Inside a strain wave reducer, this part bends a thin ball bearing into an oval and turns it. Datum: the back of the bearing's inner race, z = 0, motor side positive.

- Inner race: 65 bore, 67.5 outside, 12 wide, to stand 0.8 mm out on the long axis and 0.8 in on the short one. It arrives round.
- Ball cage: 69.9 to 75.1 in diameter, back at z = 0.5; it must not escape backward.
- Coupling slider: 44 outside, body from z = 2 to 6. Two lugs, 7.97 ± 0.011 wide and 3.5 long, point to the motor between radii 16 and 22, along the oval's short axis. It slides 0.3 mm.
- A 26 mm hub passes through, up to 0.3 off axis. Its 44 mm collar lies behind the slider.
- Front plate at z = 12, three M2.5 screws on 45.

Worst torque is 10 N m. A lift error of 0.002 mm costs 9 seconds of the 30 allowed. The shop grinds round surfaces only. 3,000 a year.

The lift and the slots' width decide the reducer's free play, yet the oval cannot be ground. The cam is turned from C45, its slots are milled, and the oval is then skimmed with a cutter. Finished cams are gauged and sorted by lift in 0.002 mm classes, to be matched to their gears.

The oval is made of four arcs with a mean size of 65.04, a 0.04 press in the race. Its nose is chamfered 1.3 mm deep at 30°. On the long axis that brings it about 1 mm under the round bore, so it enters straight and spreads the race.

A 72 mm lip behind stops both race and cage. A 52 mm pocket takes the slider and the hub's collar. The 6 mm web in front carries two slots of 8 mm. They reach 24 mm radius, so the lugs stay clear of the rounded ends when they slide. Their width is held to ± 0.011, which keeps the play under the lugs to 0.052 mm at most. At 22 mm radius and behind the 50:1 reduction that is 10 seconds. The slider's other lugs, in the hub, cost as much again, so with the 9 of a lift class the sum is 29 of the 30. The 26.6 bore gives the hub its 0.3 mm.

CAD program (OpenSCAD, mm):

```openscad
// Cam. Here z = 0 is the back of the lip, 1.5 mm behind the back of the inner race.

$fn = 180;
eps = 0.01;

EDGE = 0.5;  // chamfer of outer edges and lead-ins
BREAK = 0.3;  // chamfer of small edges
MODULE = 0.8;
WAVE = MODULE;  // cam, races and balls stand this much out on the long axis, and as much in on the short one
RACE_W = 12;
CAM_D = 65;  // mean size of the oval
CAM_PRESS = 0.04;  // the cam is this much larger than the inner race's bore; the oval, the lip and the plate lock the race too
CAM_LEAD = 1.3;  // the nose is 1 under the round bore of the free race, and spreads it
CAM_LEAD_ANGLE = 30;
CAM_LIP_D = 72;
CAM_LIP_T = 1.5;
CAM_POCKET_D = 52;
CAM_WEB = 6;
PLATE_PCD = 45;
PLATE_SCREWS = 3;
PLATE_ANGLE = 270;
PLATE_SCREW_D = 2.5;
HUB_D = 26;
FLOAT = 0.3;  // the hub is free to stand this far off the cam's axis
SLOT_W = 8;
SLOT_CORNER = 2;
SLOT_END = 24;
CAM_L = CAM_LIP_T + RACE_W;

// The points of an arc of 90 degrees from start, without its last one.
function quarter(centre, r, start) =
    let (n = ceil($fn / 4))
    [for (k = [0 : n - 1]) centre + r * [cos(start + 90 * k / n), sin(start + 90 * k / n)]];

// Four tangent arcs, as long as a circle of d. The long axis is y.
module oval(d) {
    off = WAVE / (1 - sqrt(0.5));  // of the arcs' centres from the axis
    flat_r = d / 2 + off * sqrt(0.5);
    crown_r = d / 2 - off * sqrt(0.5);
    polygon(concat(
        quarter([-off, 0], flat_r, -45),
        quarter([0, off], crown_r, 45),
        quarter([off, 0], flat_r, 135),
        quarter([0, -off], crown_r, 225)
    ));
}

module body() {
    d = CAM_D + CAM_PRESS;
    lead_l = CAM_LEAD / tan(CAM_LEAD_ANGLE);
    hull() {
        translate([0, 0, CAM_LIP_T - eps])
            linear_extrude(RACE_W - lead_l + eps)
                oval(d);
        translate([0, 0, CAM_L - eps])
            linear_extrude(eps)
                oval(d - 2 * CAM_LEAD);
    }
}

// the lip stops the inner race and the cage
module lip() {
    r = CAM_LIP_D / 2;
    rotate_extrude()
        polygon([[0, 0], [r - BREAK, 0], [r, BREAK], [r, CAM_LIP_T], [0, CAM_LIP_T]]);
}

module pocket_and_bore() {
    pocket = CAM_POCKET_D / 2;
    bore = HUB_D / 2 + FLOAT;
    web_z = CAM_L - CAM_WEB;
    rotate_extrude()
        polygon([
            [0, -eps],
            [pocket + EDGE + eps, -eps],
            [pocket, EDGE],
            [pocket, web_z],
            [bore + EDGE, web_z],
            [bore, web_z + EDGE],
            [bore, CAM_L + eps],
            [0, CAM_L + eps]
        ]);
}

module slot() {
    translate([0, 0, -eps])
        linear_extrude(CAM_L + 2 * eps)
            offset(r = SLOT_CORNER)
                square([2 * (SLOT_END - SLOT_CORNER), SLOT_W - 2 * SLOT_CORNER], center = true);
}

module plate_holes() {
    for (k = [0 : PLATE_SCREWS - 1])
        rotate([0, 0, PLATE_ANGLE + 360 * k / PLATE_SCREWS])
            translate([PLATE_PCD / 2, 0, -eps])
                cylinder(d = PLATE_SCREW_D, h = CAM_L + 2 * eps);
}

difference() {
    union() {
        body();
        lip();
    }
    pocket_and_bore();
    slot();
    plate_holes();
}
```
